- Holds a slide-in battery on top of a drone. The pack enters from the rear.
- Datum: hub centre on the top plate; y rearward.
- Plate: M3 threads below it at (±29, ±62).
- Pack: underside 24 mm up. Its dovetail shoe reaches 6 mm lower, is 48 mm wide at the bottom and 38 at the top, and runs from y = -70 to 66. The shoe is two rails 30 mm apart, joined by a bar over the last 10 mm.
- The pack must stop at its bar on two rubber bumpers, 5 mm across and 4 long, and must not go in reversed.
- Latch lever: 14 mm wide, on a 3 mm pin at y = 18, height 13; its spring stands at y = 56. At rest its tail's top is 13 mm up.
- Four sponge pads, 10 x 14 x 3 mm, take up play.
- Load: 2.1 kg at 3 g, any direction.
- Outdoors, gloved hands. 120 a year.

A dovetail groove holds the pack down and sideways at once, so only one latch is needed. The load, 2.1 x 9.81 x 3 = 62 N, spreads along the groove; fore and aft it falls on the blocks and the latch. Printed ASA is strong enough.

The groove has 0.3 mm of play a side. Over its last 12 mm it flares 3 mm a side and drops 1.5 mm, so a gloved hand finds it. The sponge pads sit in 1.6 mm recesses and lift the shoe against the groove's flanks, which stops rattle.

Two blocks stand at x = ±11 and fit between the rails. They carry the bumpers that meet the bar. If the pack is reversed its bar comes first and strikes them.

A slot 14.6 mm wide lets the lever swing. A bar across the rear, 13 mm up, stops it at rest.

The tray is 70 x 162 x 23.6 mm, hollow below, with 2 mm outer walls. Posts under the four screws take their clamping force. It prints upright, with supports under the bed.

CAD program (CadQuery, mm):

```python
"""Battery tray."""

import cadquery as cq


def corners(x, y):
    return [(-x, -y), (x, -y), (x, y), (-x, y)]


CLEAR = {2: 2.4, 2.5: 2.9, 3: 3.4, 4: 4.5}  # ISO 273 medium
HUB_Z = 363
HUB_INSIDE = 60
PLATE = 1.5
FLOOR_Z = HUB_Z + PLATE
ROOF_Z = FLOOR_Z + HUB_INSIDE + PLATE
POST_SPOTS = corners(29, 62)
PACK_Z = 450
DOVETAIL, DOVETAIL_HALF, DOVETAIL_Y, DOVETAIL_PLAY = 6, 24, (-70, 66), 0.3
CROSS_BAR = 10
LEAD_IN = (12, 3, 1.5)
TRAY_HALF, TRAY_Y, TRAY_WINDOWS = 35, (-78, 84), (-38, 0, 38)
TRAY_HEIGHT = PACK_Z - ROOF_Z - 0.4
TRAY_BED = PACK_Z - ROOF_Z - DOVETAIL
KEY_BLOCK, KEY_BLOCK_X, BUMPER, BUMPER_SQUEEZE = (6, 14, 5.4), 11, (5, 4), 0.8  # the rails pass these blocks, the bar stops on their bumpers
KEY_BLOCK_Y = DOVETAIL_Y[1] - CROSS_BAR - BUMPER[1] + BUMPER_SQUEEZE
TRAY_PAD, TRAY_PAD_SPOTS, TRAY_PAD_SUNK = (10, 14, 3), corners(28, 46), 1.6  # they lift the shoe against the groove's flanks
LATCH_PIVOT = (18, 13)
LATCH_WIDTH = 14


def dovetail(y, play=0, rise=0):
    """The shoe's section at this y, from its underside up; the lead-ins are wider or narrower, and lower or higher."""
    half = DOVETAIL_HALF + play
    side = [(half, rise), (half, max(rise, 0) + 1), (half - DOVETAIL + 1, DOVETAIL)]
    points = side + [(-x, z) for x, z in side[::-1]]
    return cq.Workplane("XZ", origin=(0, y, TRAY_BED)).polyline(points).close().val()


LATCH_BAR = 13  # underside of the tray's rear bar, which stops the latch

(front, rear), (mouth, side, drop) = TRAY_Y, LEAD_IN
middle, slot = (front + rear) / 2, LATCH_WIDTH + 0.6

tray = (
    cq.Workplane("XY", origin=(0, middle, 0))
    .box(2 * TRAY_HALF, rear - front, TRAY_HEIGHT, centered=(True, True, False))
    .edges("|Z")
    .fillet(5)
)

# hollow below, but for the screw posts and the latch's cheeks
hollow = (
    cq.Workplane("XY", origin=(0, middle, 0))
    .box(2 * TRAY_HALF - 4, rear - front - 4, TRAY_BED - 2.5, centered=(True, True, False))
    .edges("|Z")
    .fillet(3)
    .cut(cq.Workplane("XY").pushPoints(POST_SPOTS).circle(5).extrude(TRAY_BED - 2.5))
    .cut(cq.Workplane("XY").center(0, LATCH_PIVOT[0]).rect(slot + 9.4, 12).extrude(TRAY_BED - 2.5))
)
tray = tray.cut(hollow)

groove = [
    dovetail(DOVETAIL_Y[0] - 4, DOVETAIL_PLAY),
    dovetail(rear - mouth, DOVETAIL_PLAY),
    dovetail(rear, DOVETAIL_PLAY + side, -drop),
]
tray = tray.cut(cq.Workplane(obj=cq.Solid.makeLoft(groove, True)))

key_blocks = (
    cq.Workplane("XY", origin=(0, 0, TRAY_BED))
    .pushPoints([(way * KEY_BLOCK_X, KEY_BLOCK_Y - KEY_BLOCK[1] / 2) for way in (-1, 1)])
    .rect(KEY_BLOCK[0], KEY_BLOCK[1])
    .extrude(KEY_BLOCK[2])
)
tray = tray.union(key_blocks)

pads = (
    cq.Workplane("XY", origin=(0, 0, TRAY_HEIGHT))
    .pushPoints(TRAY_PAD_SPOTS)
    .rect(TRAY_PAD[0] + 0.4, TRAY_PAD[1] + 0.4)
    .extrude(-TRAY_PAD_SUNK)
)
tray = tray.cut(pads)
tray = tray.cut(cq.Workplane("XY").center(0, -28).rect(34, 68).extrude(TRAY_HEIGHT))

# the latch's way
latch_way = (
    cq.Workplane("YZ")
    .polyline([
        (LATCH_PIVOT[0] - 7, 0),
        (rear, 0),
        (rear, LATCH_BAR),
        (rear - 6, LATCH_BAR),
        (rear - 6, TRAY_HEIGHT),
        (LATCH_PIVOT[0] - 7, TRAY_HEIGHT),
    ])
    .close()
    .extrude(slot / 2, both=True)
)
tray = tray.cut(latch_way)

side_windows = (
    cq.Workplane("YZ")
    .pushPoints([(y, 9) for y in TRAY_WINDOWS])
    .slot2D(28, 10)
    .extrude(TRAY_HALF, both=True)
)
tray = tray.cut(side_windows)

for y in (front + 2.5, rear):
    end_windows = (
        cq.Workplane("XZ", origin=(0, y, 0))
        .pushPoints([(-19, 9), (19, 9)])
        .slot2D(18, 10)
        .extrude(2.5)
    )
    tray = tray.cut(end_windows)

pivot = cq.Workplane("YZ").center(*LATCH_PIVOT).circle(1.5).extrude((slot + 9.4) / 2, both=True)
pivot_access = cq.Workplane("YZ", origin=(TRAY_HALF, 0, 0)).center(*LATCH_PIVOT).circle(3.6 / 2).extrude(-2)
tray = tray.cut(pivot).cut(pivot_access)

screws = cq.Workplane("XY").pushPoints(POST_SPOTS).circle(CLEAR[3] / 2).extrude(TRAY_HEIGHT)
heads = cq.Workplane("XY", origin=(0, 0, 4)).pushPoints(POST_SPOTS).circle(6.4 / 2).extrude(TRAY_HEIGHT - 4)
tray = tray.cut(screws).cut(heads)

result = tray
```
